Owners open this lid to lift the dust and water container straight out of a robot vacuum's deck. Sizes in mm from the floor under the body's centre: x left, y aft, z up.
- Deck opening: x ±85.6, y −31.2 to 87; the finished deck is at z 80. The shut lid's rear rim rests on the wall behind the container, top z 75, y 85.6 to 86.8.
- Hinge: two saddles open at the top, bore 4.7, axis y −23.5, z 72.7, at x ±85.7 to ±87.2. The deck is fitted over the lid, and its underside at z 75 closes them.
- Container: top z 74; its dust cover reaches z 76.3 for x below 11. It must not ride up while the lid is shut.
- Closing magnet in the deck: 10 × 1 at (−58, 93.5), top z 77.6, in a gap of the trim, 14.8 wide, that runs back to y 100.9. It pulls a twin with 5.3 N.
- Finger dish in the deck: the half behind y 89 of a round 26 across at (58, 89), floor z 72. The trim is cut away over the whole round, so the strip between opening and dish lies at z 77.6.
- Opens at least 90 degrees, with one finger and under 8 N.
- 100,000 a year.

The lid is a visible deck panel that gets handled daily, so it is moulded in PC-ABS, which is tougher than plain ABS. The plate is 3 mm thick, flush with the deck at z 80, with a 1.6 mm rim that stiffens it.

The hinge axis lies 7.3 mm below the surface. The front edge is therefore a quarter round about that axis, and turns clear of the deck. Shut, the gap there is 0.7 mm at the deck's underside and widens to a groove 7.7 mm across at the surface. It opens about 93 degrees and then leans on the deck. Two 4.4 mm pins drop into the saddles before the deck goes on, and the deck keeps them there.

An ear at the rear holds the second magnet, 117 mm from the hinge. A lip 16 mm wide reaches 5 mm past the rear edge, and 2.6 mm of that lies over the finger dish. Lifting there takes 5.3 × 117 / 114 plus about 0.4 N for the lid, so 6 N.

A rib under the plate ends at z 74.3, 0.3 mm above the container, and stops it from rising.

The model, in CadQuery:

```python
"""Lid."""

import cadquery as cq

WALL = 2
DRAFT = 0.6
DECK = 77.6
CEILING = 75
TRIM = 80
TUB_TOP = 72
LID_HINGE, LID_PIN, LID_HALF, LID_END = (-23.5, 72.7), 4.4, 85.2, 86.6
LID_EAR, MAGNET_AT, MAGNET = (-65, -51, 80, 100.5), (-58, 93.5), (10, 1)
LID_BAR = TRIM - LID_HINGE[1]
LID_T = 3
LID_LIP = (16, 5, 2)
DISH_AT = (58, 89)


def block(x0, x1, y0, y1, z0, z1):
    return cq.Workplane("XY", origin=(x0, y0, z0)).box(x1 - x0, y1 - y0, z1 - z0, centered=False)


y, z = LID_HINGE

plan = cq.Sketch().rect(2 * LID_HALF, LID_END - y).vertices(">Y").fillet(1.6)
lid = (
    cq.Workplane("XY", origin=(0, (y + LID_END) / 2, CEILING))
    .placeSketch(plan)
    .extrude(TRIM - CEILING, taper=DRAFT)
    .cut(block(1.6 - LID_HALF, LID_HALF - 1.6, y - 1, LID_END - 1.6, CEILING, TRIM - LID_T))
)

bar = (
    cq.Workplane("YZ", origin=(0.1 - LID_HALF, y, z))
    .circle(LID_BAR)
    .circle(LID_BAR - LID_T)
    .extrude(2 * (LID_HALF - 0.1))
    .intersect(block(-LID_HALF, LID_HALF, y - 8, y + 0.2, z, TRIM + 1))
)
lid = lid.union(bar)

cheek = (
    cq.Workplane("YZ", origin=(LID_HALF - 3.1, y, z))
    .circle(10.4 / 2)
    .extrude(3)
    .union(block(LID_HALF - 3.1, LID_HALF - 0.1, y, y + 5.2, z, TRIM - 1))
    .intersect(block(LID_HALF - 4, LID_HALF + 1, y - 6, y + 6, z - 3.2, TRIM))
)
pin = cq.Workplane("YZ", origin=(LID_HALF - 1, y, z)).circle(LID_PIN / 2).extrude(4.5)
end = cheek.union(pin)
lid = lid.union(end).union(end.mirror("YZ"))

# An ear carries the magnet, and a rib keeps the container down
ear = block(*LID_EAR, DECK + 0.2, TRIM).edges("|Z").fillet(3)
magnet = (
    cq.Workplane("XY", origin=(*MAGNET_AT, DECK + 0.2))
    .circle((MAGNET[0] + 0.2) / 2)
    .extrude(MAGNET[1])
)
rib = (
    cq.Workplane("XY", origin=(44.8, 40, TRIM - LID_T))
    .workplane(invert=True)
    .rect(1.6, 40)
    .extrude(TRIM - LID_T - (TUB_TOP + WALL + 0.3), taper=DRAFT)
)
lid = lid.union(ear).cut(magnet).union(rib)

# A finger lifts it by this lip
width, reach, thick = LID_LIP
lip = (
    block(
        DISH_AT[0] - width / 2, DISH_AT[0] + width / 2,
        LID_END - reach, LID_END + reach,
        TRIM - thick, TRIM,
    )
    .edges("|Z")
    .fillet(2)
)

result = lid.union(lip)
```
